Four identical jaws, set 90° apart, close a square on copper ferrules, from 5.5 mm across to almost nothing, over at least 10 mm of length. Each swings 30.4° on its own pivot, in 10 mm seats of two plates 3 mm thick and 6.1 mm apart; covers lie on the plates' outer faces. The seats open into a 16 mm hole round the square's centre, which lets the noses through. On the tail's side, each seat's inner edge has a 45° chamfer, up to 1.1 mm deep, for the fillet at the jaw's step. In the jaw's own frame, from its pivot, the square's centre moves from (−4.17, −7.41) to (−7.35, −4.28). A shoe 6 mm thick drives the jaw through a slot 5.03 mm wide along x. The shoe's centre moves from (9.07, −1.5) to (6.89, −1.5), and the slot's floor lies 4.3 mm beyond it. At worst, with the shoe at x = 8.0, it pushes with 4.4 kN, the ferrule with 7.0 kN, and the seats take 11.4 kN. The sleeve must be gripped yet slide out freely. Oiled daily; 4,000 a year.

The hub carries about 195 MPa and slides on every crimp, so the surface must be very hard. I mill the jaw from tempered 31CrMoV9 and nitride it. Nitriding barely distorts it, so hub and face are milled to size and only the tail is ground.

The nose is 12 mm wide, filling both seats and staying under the covers. The hub is 9.93 mm. The face is crowned to a radius of 11.95 mm, the arc on which the next jaw's tip travels, so the square stays closed at every size. Six ribs 0.2 mm high grip the sleeve. Round grooves between them let it slide out, and the notched tip meshes with the next jaw's grooves.

The tail is 5 mm deep and steps down to 6 mm wide between the plates. At the step it bends with 4,400 × 3.0 / 25 = 530 MPa. The face therefore runs on into the loaded flank without a notch. The tail ends at x = 11, 0.2 mm short of the slot's floor when shut.

The part in CadQuery (millimetres):

```python
"""Jaw. About its pivot, symmetric about z = 0; the ribbed face looks toward -y."""

from math import atan2, cos, degrees, radians, sin, sqrt
import cadquery as cq

LINK_T = 6
JAWS = 4
SEAT_PLAY = 0.07
JAW_OPEN = 30.6
SEAT_D = 10
HUB_R = (SEAT_D - SEAT_PLAY) / 2
JAW_TIP, TIP_ANGLE, TIP_WEDGE, NOTCH_WEDGE, NOTCH_L = 8.45, 210, 70, 80, 1.5
NOSE_W, NECK_R, ROOT_R, HEEL_R, STEP_R = 12, 1.7, 2.5, 3.5, 0.762  # the step's fillet is that of a 0.03 inch bull-nose mill
TAIL_TOP, TAIL_W, TAIL_END, TAIL_END_R, STEP_ANGLE = 1, 5, 11, 0.8, 60
TAIL_UNDER = TAIL_TOP - TAIL_W
RIBS, RIB_PITCH, RIB_H, GROOVE_D = 6, 2, 0.2, 3.175  # grooves of a 1/8 inch ball, so that a sleeve slides over the ribs
GROOVE_LEVELS = [(k - RIBS / 2) * RIB_PITCH for k in range(RIBS + 1)]
RIB_LEVELS = [z + RIB_PITCH / 2 for z in GROOVE_LEVELS[:-1]]  # the tip is notched here, and its teeth run in the next jaw's grooves
GROOVE_LIFT = GROOVE_D / 2 - RIB_H
GROOVE_RUN_OUT = 1.5  # degrees past the tip's travel


def polar(length, angle):
    return cq.Vector(length * cos(radians(angle)), length * sin(radians(angle)), 0)


def heading(way):
    return degrees(atan2(way.y, way.x))


TIP = polar(JAW_TIP, TIP_ANGLE)
FACE_CENTRE = polar(JAW_TIP, TIP_ANGLE - 360 / JAWS)
FACE_R, FACE_START = (TIP - FACE_CENTRE).Length, heading(TIP - FACE_CENTRE)
TOOTH_TIP = FACE_CENTRE + polar(FACE_R, FACE_START - degrees(RIB_H / FACE_R))
FLANK_ANGLE, NOTCH_ANGLE = (FACE_START + 90 + wedge for wedge in (TIP_WEDGE, NOTCH_WEDGE))


def jaw_body():
    """The face runs on into the tail's loaded flank, so that side has no notch."""
    heel = cq.Vector(FACE_CENTRE.x + sqrt(FACE_R**2 - (FACE_CENTRE.y - TAIL_UNDER) ** 2), TAIL_UNDER, 0)
    root = cq.Vector(sqrt(HUB_R**2 - TAIL_TOP**2), TAIL_TOP, 0)
    # the neck is where the tip's flank meets the hub
    flank = polar(1, FLANK_ANGLE)
    along = -TOOTH_TIP.dot(flank)
    neck = TOOTH_TIP + flank * (along - sqrt(along**2 - TOOTH_TIP.dot(TOOTH_TIP) + HUB_R**2))
    body = (
        cq.Workplane("XY", origin=(0, 0, -NOSE_W / 2))
        .moveTo(TOOTH_TIP.x, TOOTH_TIP.y)
        .threePointArc(FACE_CENTRE + polar(FACE_R, -90), heel)
        .lineTo(TAIL_END, TAIL_UNDER)
        .lineTo(TAIL_END, TAIL_TOP)
        .lineTo(root.x, root.y)
        .threePointArc((0, HUB_R), neck)
        .close()
        .extrude(NOSE_W)
        .edges("|Z and >X")
        .fillet(TAIL_END_R)
    )
    for corner, radius in ((root, ROOT_R), (neck, NECK_R), (heel, HEEL_R)):
        body = body.edges(cq.selectors.NearestToPointSelector(corner.toTuple())).fillet(radius)
    return body


sweep_angle = JAW_OPEN + GROOVE_RUN_OUT
groove_r = FACE_R + GROOVE_LIFT
run_out = FACE_CENTRE + polar(groove_r, FACE_START + sweep_angle)
across = cq.Plane(origin=run_out, xDir=run_out - FACE_CENTRE, normal=polar(1, FACE_START + sweep_angle + 90))
face_groove = (
    cq.Workplane(across)
    .circle(GROOVE_D / 2)
    .revolve(sweep_angle + GROOVE_RUN_OUT, (-groove_r, 0), (-groove_r, 1))
    .union(cq.Workplane(across).sphere(GROOVE_D / 2, angle1=0))
)

# the tail is stepped down to lie between the side plates
step_profile = (
    cq.Sketch()
    .push([(HUB_R + TAIL_END / 2, side * (LINK_T + NOSE_W) / 2) for side in (-1, 1)])
    .rect(TAIL_END, NOSE_W)
    .reset()
    .vertices()
    .fillet(STEP_R)
)
step = (
    cq.Workplane("XZ")
    .placeSketch(step_profile)
    .revolve(2 * STEP_ANGLE, (0, 0), (0, 1))
    .rotate((0, 0, 0), (0, 0, 1), -STEP_ANGLE)
)

notch = cq.Workplane(
    cq.Plane(
        origin=TOOTH_TIP + polar(GROOVE_LIFT, NOTCH_ANGLE + 90),
        xDir=(0, 0, 1),
        normal=polar(1, NOTCH_ANGLE),
    )
).cylinder(2 * NOTCH_L, GROOVE_D / 2)

result = jaw_body().cut(step)
for z in GROOVE_LEVELS:
    result = result.cut(face_groove.translate((0, 0, z)))
for z in RIB_LEVELS:
    result = result.cut(notch.translate((0, 0, z)))
```
